This is the long wall of an oil-filled transformer tank. It closes the tank and is also a cooler.

Heights are from the top edge of the tank's bottom tray.

- The tray's upstand ends at 0. The lower edge of the top rim is at 914.6 mm. Both are welded steel and stand against the wall's outer face.
- The wall is 1213 mm long between the tank's outer end faces, where the end walls meet it.
- It must shed 2.3 kW to still air by itself.
- The oil presses with up to 13 kPa at the foot. The tank breathes, so there is no other pressure in service.
- 300 mm is free outside the wall; air rises from below.
- Oil-tight for life, in a ventilated kiosk.
- 300 a year.

A flat wall of this size has about 1.1 m², far too little for 2.3 kW. The sheet is therefore folded into 30 hollow fins, 170 mm deep and 907 mm high, which give 9.2 m² and 250 W/m². The oil's temperature rise remains to be tested.

The fins are 6 mm wide inside, at 40 mm pitch, which leaves 31 mm for air between them. S235 sheet of 1.52 mm folds tightly and welds oil-tight along the fins' closed ends. A fin face held at root and tip, 168 mm apart, bends at about 80 MPa under 13 kPa.

The wall is 946.6 mm high, so it laps 16 mm behind both tray and rim. The fins stop 4 mm clear of these edges. That is too narrow for a torch behind fins that stand out 168 mm, so the oil-tight seams run inside the tank, along the wall's own upper and lower edges. Only a short strip of thin wall has to pass the fins' thrust to the stiff frame.

CAD program (CadQuery, mm):

```python
"""Tank side. z = 0 is the wall's lower edge, 16 below the top edge of the tray."""

import cadquery as cq

INCH = 25.4
LIGHT = 1.52
TRAY_H = 56
WALL_LAP = 16
TANK_L, TANK_W, TANK_H, TANK_WALL = 1210, 450, 1015, LIGHT
FIN_GAP = 6
FIN_PITCH = 40
FIN_RIM = WALL_LAP + 4
SIDE_FINS = (30, 170)
RIM = 1.75 * INCH
FINNED_H = TANK_H - TRAY_H - RIM + 2 * WALL_LAP


def row(count, pitch, middle=0):
    return [middle + (k - (count - 1) / 2) * pitch for k in range(count)]


TANK_HALF = (TANK_W / 2 + TANK_WALL, TANK_L / 2 + TANK_WALL)


def finned_wall(length, count, depth):
    """Makes a wall whose hollow fins cool the oil and carry its thrust to tray and rim."""
    fins = cq.Workplane("XY", origin=(0, 0, FINNED_H / 2)).pushPoints(
        [(x, 0) for x in row(count, FIN_PITCH, length / 2)]
    )
    outside = fins.box(FIN_GAP + 2 * TANK_WALL, depth, FINNED_H - 2 * FIN_RIM, centered=(True, False, True))
    hollow = fins.box(
        FIN_GAP,
        depth - TANK_WALL,
        FINNED_H - 2 * FIN_RIM - 2 * TANK_WALL,
        centered=(True, False, True),
        combine=False,
    )
    return (
        cq.Workplane("XY")
        .box(length, TANK_WALL, FINNED_H, centered=False)
        .union(outside)
        .cut(hollow)
    )


result = finned_wall(2 * TANK_HALF[1], *SIDE_FINS)
```
